Four thin motor leads leave a junction box in a robot's elbow and coil loosely round a joint that rolls half a turn either way. The coil tugs at them, and this part must keep that tug from their plugs.
- Leads side by side on a flat seat, 6.5 mm from axis to axis, in the order 6, 5, 6 and 5 mm diameter.
- Two M4 threads in the seat, 8.5 mm deep, 39 mm apart, centred on the row.
- The recess round the seat is 52 mm long and 20 mm deep.
- All four leads must be held about equally.
- It goes on after the leads are plugged in.
- 400 a year; closed box, no weather.

Two diameters in one row are the difficulty. A flat roof low enough to grip the 5 mm leads would crush the 6 mm ones. So the underside is stepped: four lanes, each 6.5 mm wide, are 5.3 and 4.3 mm high in turn, and every lead is squeezed by 0.7 mm. The lanes are wider than the leads, which gives the jackets somewhere to go.

The part can also be screwed down end for end. It then squeezes the 6 mm leads by 1.7 mm and leaves the 5 mm ones 0.3 mm loose, so their plugs take the tug. The screws don't prevent that, so a nick in the top edge shows the right way round. It is 2 mm wide and 1 mm deep, 14 mm from the middle on the side of the outer 6 mm lane, where the screw's head leaves it in sight. The fitter sets the nick beside the outer 6 mm lead.

The steps run straight through, so the piece can be laser-cut from 8 mm acetal plate. Two 4.5 mm holes are then drilled across it in a jig. At 48 mm long it fits the recess with 2 mm at each end. It is 9 mm high, which keeps 3.7 mm over the deepest lane and lets M4 x 16 screws reach 7 mm into the seat.

CAD program (OpenSCAD, mm):

```openscad
// Lead clamp. Takes the pull of the coil round the rolling joint off the leads' plugs. It stands on the seat at y = 0, with +y up; the leads run along z.

$fn = 96;
eps = 0.01;

CLEAR = 4.5;  // M4
CLAMP_SQUEEZE = 0.7;
WRIST_LEADS = [5, 6, 5, 6];  // diameters, from the +x end: encoder and windings in turn
LEAD_PITCH = 6.5;
LEAD_LANES = [for (k = [0 : len(WRIST_LEADS) - 1]) LEAD_PITCH * (1.5 - k)];
LEAD_CLAMP_SIZE = [48, 9, 8];
LEAD_CLAMP_PITCH = 39;
CORNER_R = 1;
// in the top edge; the fitter sets it beside the outer 6 mm lead
NICK_AT = -14;
NICK_WIDTH = 2;
NICK_DEPTH = 1;

module blank() {
    hull() {
        translate([-LEAD_CLAMP_SIZE[0] / 2, 0])
            square([LEAD_CLAMP_SIZE[0], LEAD_CLAMP_SIZE[1] - CORNER_R]);
        for (side = [-1, 1])
            translate([side * (LEAD_CLAMP_SIZE[0] / 2 - CORNER_R), LEAD_CLAMP_SIZE[1] - CORNER_R])
                circle(r = CORNER_R);
    }
}

module lead_steps() {
    for (k = [0 : len(WRIST_LEADS) - 1])
        translate([LEAD_LANES[k] - LEAD_PITCH / 2, -eps])
            square([LEAD_PITCH, WRIST_LEADS[k] - CLAMP_SQUEEZE + eps]);
}

module lead_nick() {
    translate([NICK_AT - NICK_WIDTH / 2, LEAD_CLAMP_SIZE[1] - NICK_DEPTH])
        square([NICK_WIDTH, NICK_DEPTH + eps]);
}

module screw_holes() {
    for (side = [-1, 1])
        translate([side * LEAD_CLAMP_PITCH / 2, -1, LEAD_CLAMP_SIZE[2] / 2])
            rotate([-90, 0, 0])
                cylinder(d = CLEAR, h = LEAD_CLAMP_SIZE[1] + 2);
}

difference() {
    linear_extrude(height = LEAD_CLAMP_SIZE[2])
        difference() {
            blank();
            lead_steps();
            lead_nick();
        }
    screw_holes();
}
```
